Stations run from the motor's flange face, positive inward.
- Job: carries a servo motor's rotor and drives the customer's machine.
- Output end: 24 h6 from -55 to -5; keyway 8 x 4 x 36 mm centred at -32; M8 end thread.
- Oil seal for a 30 mm shaft: -2 to 5.
- Fixed bearing 30 x 62 x 16: 7.5 to 23.5, held both ways. Sliding bearing 20 x 47 x 14: 142 to 156.
- Rotor core, a steel drum 68 mm across: 38 to 113, dished 6 mm deep at both ends, so that its 32 H7 bore runs from 44 to 107.
- Brake hub, bore 25 H6: 118 to 138, on an 8 x 7 x 18 key.
- Encoder coupling hub, bore 10 H6: 160 to 165, pressed on.
- Loads: 980 N radial and 490 N axial at the tip; 21.6 N m peak; 3,000 rpm.
- 6,000 a year.

The steps fall away from the middle, so every piece slides over smaller seats to its own. At the 30.01 mm of the front bearing's seat, the seal's land would have that bearing pressed along it, which may score it. So the land from -5 to 5.9 is 29.95 ± 0.02 mm, which clears the bearing and still suits the seal. A 37 mm collar between 23.5 and 44 stops the front bearing on one side and the rotor core on the other.

C45 is strong enough: 980 N x 50 mm at the 24 mm shoulder gives 36 MPa. It also hardens, which the seal's running land needs.

The shaft is turned from both ends, its keyways are milled, and all seats are ground between centres so that they run true. A plain mouth on the output end's M8 hole would give no centre for this, so that mouth has a 60 degree countersink, 12.2 mm across at the face and narrowing to 8.4 mm at 3.3 mm deep. The hole stays 8.4 mm wide to 6 mm deep, which keeps the grinder's centre off the thread and leaves 12 mm of thread. The core's seat is 32.05 mm. Even at the loosest fit, 0.017 mm of interference gives about 43 MPa of pressure and some 500 N m of grip, so no key is needed.

Bearing seats are 30.01 and 20.01 mm at their upper limit. Circlip grooves hold the front bearing, brake hub and rear bearing against their shoulders. The coupling seat is 10.02 mm, for a light press.

The model, in CadQuery:

```python
"""Shaft. The origin lies in the flange's face."""

from math import radians, tan
import cadquery as cq

LEAD_IN = 0.5
CORE_FIT, HUB_FIT, PRESS_FIT = 0.05, 0.03, 0.02
BEARING_FIT = 0.01  # k5 journals: this is their upper limit; all bearings have C3 clearance
TAP_DRILL = {3: 2.5, 4: 3.3, 5: 4.2, 8: 6.8}
FRONT_BEARING, FRONT_BEARING_AT = (30, 62, 16), 7.5  # 6206
KEEPER_AT = FRONT_BEARING_AT + FRONT_BEARING[2]
STACK_AT = 38
STACK_L = 75
CORE_BORE = 32
CORE_DISH = 6
REAR_BEARING, REAR_BEARING_AT = (20, 47, 14), 142  # 6204
HUB_AT, HUB_L, HUB_BORE = 118, 20, 25
KEY_W = 8
KEY_L = 18
KEYWAY_DEPTH = 4
COUPLING_AT = 160
COUPLING_BORE = 10
COUPLING_HUB_T = 5
SHAFT_D, SHAFT_TIP_AT, SHAFT_SHOULDER_AT = 24, -55, -5  # 24 h6
OUTPUT_KEYWAY_L, OUTPUT_KEYWAY_AT, END_THREAD = 36, -32, (18, 22)  # DIN 6885 keyway 8 x 4, M8 end thread
SHAFT_COLLAR_D, SHAFT_NECK_D = 37, 30
SEAL_LAND_D = 29.95  # held to 0.02 each way, so that the front bearing slides over it; the step up to the bearing's seat lies in the circlip's groove
SHAFT_END_AT = COUPLING_AT + COUPLING_HUB_T
CIRCLIPS = {30: (28.6, 1.5, 3.5), 25: (23.9, 1.2, 3), 20: (19, 1.2, 2.6), 12: (11.5, 1, 1.7)}  # DIN 471: groove, thickness, width
CIRCLIP_PLAY = 0.1


def lean(depth, angle):
    """The height of a drill's point: depth is the drill's radius, angle the slope of its point."""
    return depth * tan(radians(angle))


def half_section(points):
    """A closed sketch through (radius, z) points, for a revolve about Z."""
    return cq.Workplane("XZ").polyline(points).close()


CORE_AT = STACK_AT + CORE_DISH
REAR_CLIP_AT = REAR_BEARING_AT + REAR_BEARING[2]
SHAFT_STEPS = [(SHAFT_D, SHAFT_SHOULDER_AT), (SEAL_LAND_D, FRONT_BEARING_AT - CIRCLIPS[30][1]), (FRONT_BEARING[0] + BEARING_FIT, KEEPER_AT), (SHAFT_COLLAR_D, CORE_AT), (CORE_BORE + CORE_FIT, STACK_AT + STACK_L - CORE_DISH),
               (SHAFT_NECK_D, HUB_AT), (HUB_BORE + HUB_FIT, REAR_BEARING_AT), (REAR_BEARING[0] + BEARING_FIT, COUPLING_AT), (COUPLING_BORE + PRESS_FIT, SHAFT_END_AT)]
SHAFT_GROOVES = [(FRONT_BEARING[0], FRONT_BEARING_AT - CIRCLIPS[30][1] - CIRCLIP_PLAY), (HUB_BORE, HUB_AT + HUB_L), (REAR_BEARING[0], REAR_CLIP_AT)]
SHAFT_KEYWAYS = [(-1, SHAFT_D, OUTPUT_KEYWAY_AT, OUTPUT_KEYWAY_L), (-1, HUB_BORE, HUB_AT + HUB_L / 2, KEY_L)]
CENTRE_D, CENTRE_DEPTH = 4, 3.46  # 60 degree centre in the rear end
TIP_CENTRE_D, TIP_CENTRE_DEPTH = 12.2, 3.3  # 60 degree centre in the mouth of the end thread
TIP_RELIEF_D, TIP_RELIEF_DEPTH = 8.4, 6  # keeps the grinder's centre off the thread; depth from the face


def stepped_profile(steps, start):
    """(radius, z) along a stepped shaft, with a lead-in on each outside corner."""
    points = []
    for k, (d, end) in enumerate(steps):
        r = d / 2
        rises = k == 0 or d > steps[k - 1][0] + 2 * LEAD_IN
        falls = k == len(steps) - 1 or d > steps[k + 1][0] + 2 * LEAD_IN
        points += [(r - LEAD_IN, start), (r, start + LEAD_IN)] if rises else [(r, start)]
        points += [(r, end - LEAD_IN), (r - LEAD_IN, end)] if falls else [(r, end)]
        start = end
    return points


def circlip_groove(size, z):
    groove, thickness, _ = CIRCLIPS[size]
    return half_section([(groove / 2, z), (size / 2 + 1, z), (size / 2 + 1, z + thickness + CIRCLIP_PLAY), (groove / 2, z + thickness + CIRCLIP_PLAY)])


thread_r, drill_r = 8 / 2, TAP_DRILL[8] / 2
thread_end, drill_end = (SHAFT_TIP_AT + depth for depth in END_THREAD)
end_thread = [(0, drill_end + lean(drill_r, 31)), (drill_r, drill_end), (drill_r, thread_end), (thread_r, thread_end)]
relief_end = SHAFT_TIP_AT + TIP_RELIEF_DEPTH
tip_centre = [(thread_r, relief_end), (TIP_RELIEF_D / 2, relief_end), (TIP_RELIEF_D / 2, SHAFT_TIP_AT + TIP_CENTRE_DEPTH), (TIP_CENTRE_D / 2, SHAFT_TIP_AT)]
shaft = half_section(
    [*end_thread, *tip_centre, *stepped_profile(SHAFT_STEPS, SHAFT_TIP_AT), (CENTRE_D / 2, SHAFT_END_AT), (0, SHAFT_END_AT - CENTRE_DEPTH)]
).revolve(360, (0, 0, 0), (0, 1, 0))

for size, z in SHAFT_GROOVES:
    shaft = shaft.cut(circlip_groove(size, z).revolve(360, (0, 0, 0), (0, 1, 0)))

for side, d, z, length in SHAFT_KEYWAYS:
    keyway = (
        cq.Workplane("YZ", origin=(side * (d / 2 - KEYWAY_DEPTH), 0, z))
        .slot2D(length, KEY_W, 90)
        .extrude(side * d / 2)
    )
    shaft = shaft.cut(keyway)

result = shaft
```
